A light indoor robot needs grip on smooth painted panels. The tyre goes on a plastic rim 61.4 mm in diameter and 8 mm wide, with a ridge round its middle that is 2.2 mm wide at the foot and reaches 64.8 mm. The axle must end up 35 mm above the floor, within 1 mm. Each wheel carries 2 N, and the drive can bring more torque than the floor will hold, so the tyre will often skid against an obstacle; it must neither creep round the rim nor climb off sideways. Schools replace worn ones by hand. We expect to need 20,000 a year.

The tyre must hold by its own tension, since it is to be changed by hand. Its bore is 60 mm on a 61.4 mm rim, a stretch of 2.3%, and a groove moulded equally undersize closes on the ridge and keeps it from walking sideways. To get over the ridge it stretches by 64.8/60, or 8%, which silicone does easily. That same stretch lets it be stripped off the ring that forms the groove, so a simple two-part press mould is enough.

The outside diameter is moulded at 70 mm and grows by about 1 mm on the rim, which keeps the axle within 1 mm of its height. The tyre is 6.8 mm wide, 0.6 mm inside the rim at each edge, and its shoulders are rounded by 1.2 mm. The tread is 4.2 mm wide, with 160 low cross ribs. They are 0.25 mm high at a pitch of 1.4 mm, so the axle rises and falls by less than 0.01 mm from rib to rib and the wheel runs smoothly.

CAD program (build123d, mm):

```python
"""Tyre. Its bore and groove are moulded 2.3% under the rim, so that it grips."""

from math import cos, radians, sin
from build123d import *

TYRE_R, TYRE_WIDTH, TYRE_STRETCH = 35.0, 6.8, 0.7
TREAD_RIBS, TREAD_WIDTH, TREAD_DEPTH = 160, 4.2, 0.25
FLANGE_R = 30.7
RIDGE_R = 32.4
RIDGE_WIDTH = 2.2


def polar(radius, angle):
    return radius * cos(radians(angle)), radius * sin(radians(angle))


half, ridge, bore, crown = TYRE_WIDTH / 2, RIDGE_WIDTH / 2, FLANGE_R - TYRE_STRETCH, TYRE_R - TREAD_DEPTH - 0.1
with BuildPart() as tyre:
    with BuildSketch(Plane.XZ) as section:
        upper = [(crown, half), (bore, half), (bore + 0.05, ridge), (RIDGE_R - TYRE_STRETCH, ridge - 0.2)]
        Polygon(*upper, *[(r, -z) for r, z in reversed(upper)], align=None)
        fillet(section.vertices().group_by(Axis.X)[-1], (TYRE_WIDTH - TREAD_WIDTH) / 2 - 0.1)
    revolve(axis=Axis.Z)
    with BuildSketch():
        rib = [(TYRE_R - TREAD_DEPTH, -0.4), (TYRE_R, -0.33), (TYRE_R, 0.33), (TYRE_R - TREAD_DEPTH, 0.4)]
        Polygon(*[polar(r, (k + share) * 360 / TREAD_RIBS) for k in range(TREAD_RIBS) for r, share in rib], align=None)
        Circle(crown - 0.5, mode=Mode.SUBTRACT)
    extrude(amount=TREAD_WIDTH / 2, both=True)

result = tyre.part
```
